In a planetary gearbox, this piece collects the pull of three planets and passes it to the next stage's sun. z = 0 is the face that the planet pins' shoulders sit on.

1. Pins: three, evenly spaced on a 60 mm circle, shanks 12.015 h6 and 6.8 long, with a 0.5 mm fillet at the shoulder. Friction alone keeps them in. Round each pin a flat washer, 24 mm across, bears on the face at z = 0.
2. Next sun: a stub spline of 24 teeth, module 1.25, 30.03 mm across, entering from the far side and reaching back to z = 0.5. Its root fillets end at 28.3 mm.
3. A flat thrust plate rests on the far face, at z = 7.
4. Torque is 65 Nm, 130 in an emergency stop, at 150 rpm.
5. It has no bearing: the planets centre it inside ring teeth whose tips are at 88 mm.
6. 1,500 a year.

Thickness is settled at 7 mm by the pins and the plate, so the piece is a plain disc with a splined bore and three holes. I use 42CrMo4 toughened to 30 HRC first. It can still be turned, broached and reamed, and no later quench moves the holes.

At 85 mm across, the disc clears the ring's teeth by 1.5 mm a side, which leaves it free to float, and there is 6.5 mm of metal outside each pin.

The holes are reamed to 11.97 H7, so the pins sit nominally 0.045 mm tight. A 0.5 mm countersink clears their shoulder fillets.

The spline's teeth end at 28.4 mm, just outside the sun's root fillets. In an emergency stop 24 teeth share 130 / 0.0146 = 8,900 N, under 100 MPa on their flanks. A chamfer on the far side leads the sun in. Both faces are ground, since washers and plate bear on them.

The model, in build123d:

```python
"""Middle carrier."""

import math
from build123d import *

EDGE = 0.5
MODULE, PRESSURE_ANGLE = 1.25, 20
RING_TEETH, PLANETS = 72, 3
SUN_TEETH = (18, 24, 24)
THINNING = 0.03
SHORT_PIN_HOLE_D = 11.97
PIN_FILLET = 0.5
CARRIER_D, CARRIER_T = 85, 7
SPLINE_D, SPLINE_BORE = 30, 28.4  # the sun's own teeth, cut down to stubs; the carrier's teeth end outside their hobbed root fillets
PLANET_TEETH = [(RING_TEETH - z) // 2 for z in SUN_TEETH]
PIN_CIRCLE_R = [MODULE * (s + p) / 2 for s, p in zip(SUN_TEETH, PLANET_TEETH)]
SUN_PHASE = [0 if p % 2 else 180 / s for s, p in zip(SUN_TEETH, PLANET_TEETH)]


def polar(radius, degrees):
    return radius * math.cos(math.radians(degrees)), radius * math.sin(math.radians(degrees))


def bolt_circle(diameter, count, start=0):
    return [polar(diameter / 2, start + 360 * k / count) for k in range(count)]


def chamfered(corners):
    """(diameter, z) corners; a third number is the chamfer at that corner."""
    points = []
    for k, (d, z, *size) in enumerate(corners):
        if not size:
            points.append((d, z))
            continue
        for other in (corners[k - 1], corners[(k + 1) % len(corners)]):
            share = size[0] / math.hypot((other[0] - d) / 2, other[1] - z)
            points.append((d + (other[0] - d) * share, z + (other[1] - z) * share))
    return points


def half_section(corners):
    """The sketch that a turned piece is revolved from."""
    with BuildSketch(Plane.XZ) as sketch:
        with BuildLine():
            Polyline(*[(d / 2, z) for d, z in chamfered(corners)], close=True)
        make_face()
    return sketch.sketch


def facing_down(points, z=0):
    return [Location((x, y, z), (180, 0, 0)) for x, y in points]


def tooth_flank(teeth, foot_d, top_d, thinning, steps=5):
    """(radius, half the tooth's angle) up an involute flank."""
    alpha = math.radians(PRESSURE_ANGLE)
    base_d = MODULE * teeth * math.cos(alpha)
    half = (math.pi * MODULE / 2 - thinning) / (MODULE * teeth) + math.tan(alpha) - alpha
    diameters = [foot_d + (top_d - foot_d) * k / steps for k in range(steps + 1)]
    rolls = [math.acos(min(base_d / d, 1)) for d in diameters]
    return [(d / 2, math.degrees(half - math.tan(a) + a)) for d, a in zip(diameters, rolls)]


def toothed(teeth, flank, root_d, crest_d, phase=0):
    """A wheel's outline: flanks joined by arcs through the roots and crests."""
    (foot_r, foot), (top_r, top), step = flank[0], flank[-1], 360 / teeth
    with BuildSketch() as sketch:
        with BuildLine():
            for a in (phase + k * step for k in range(teeth)):
                Spline(*[polar(r, a - half) for r, half in flank])
                ThreePointArc(polar(top_r, a - top), polar(crest_d / 2, a), polar(top_r, a + top))
                Spline(*[polar(r, a + half) for r, half in reversed(flank)])
                ThreePointArc(polar(foot_r, a + foot), polar(root_d / 2, a + step / 2), polar(foot_r, a + step - foot))
        make_face()
    return sketch.sketch


SPLINE_FLANK = tooth_flank(SUN_TEETH[1], SPLINE_BORE, SPLINE_D, THINNING)
PIN_HOLES = [bolt_circle(2 * r, PLANETS) for r in PIN_CIRCLE_R]
stage = 1

with BuildPart() as disc:
    with BuildSketch():
        Circle(CARRIER_D / 2)
    extrude(amount=CARRIER_T)
    chamfer(disc.edges().filter_by(GeomType.CIRCLE), EDGE)
    extrude(toothed(SUN_TEETH[stage + 1], SPLINE_FLANK, SPLINE_BORE, SPLINE_D, SUN_PHASE[stage + 1]), amount=CARRIER_T, mode=Mode.SUBTRACT)
    revolve(half_section([(0, CARRIER_T), (SPLINE_BORE + 2 * EDGE, CARRIER_T), (0, CARRIER_T - SPLINE_BORE / 2 - EDGE)]), Axis.Z, mode=Mode.SUBTRACT)
    with Locations(*facing_down(PIN_HOLES[stage])):
        CounterSinkHole(SHORT_PIN_HOLE_D / 2, SHORT_PIN_HOLE_D / 2 + PIN_FILLET, CARRIER_T, 90)

result = disc.part
```
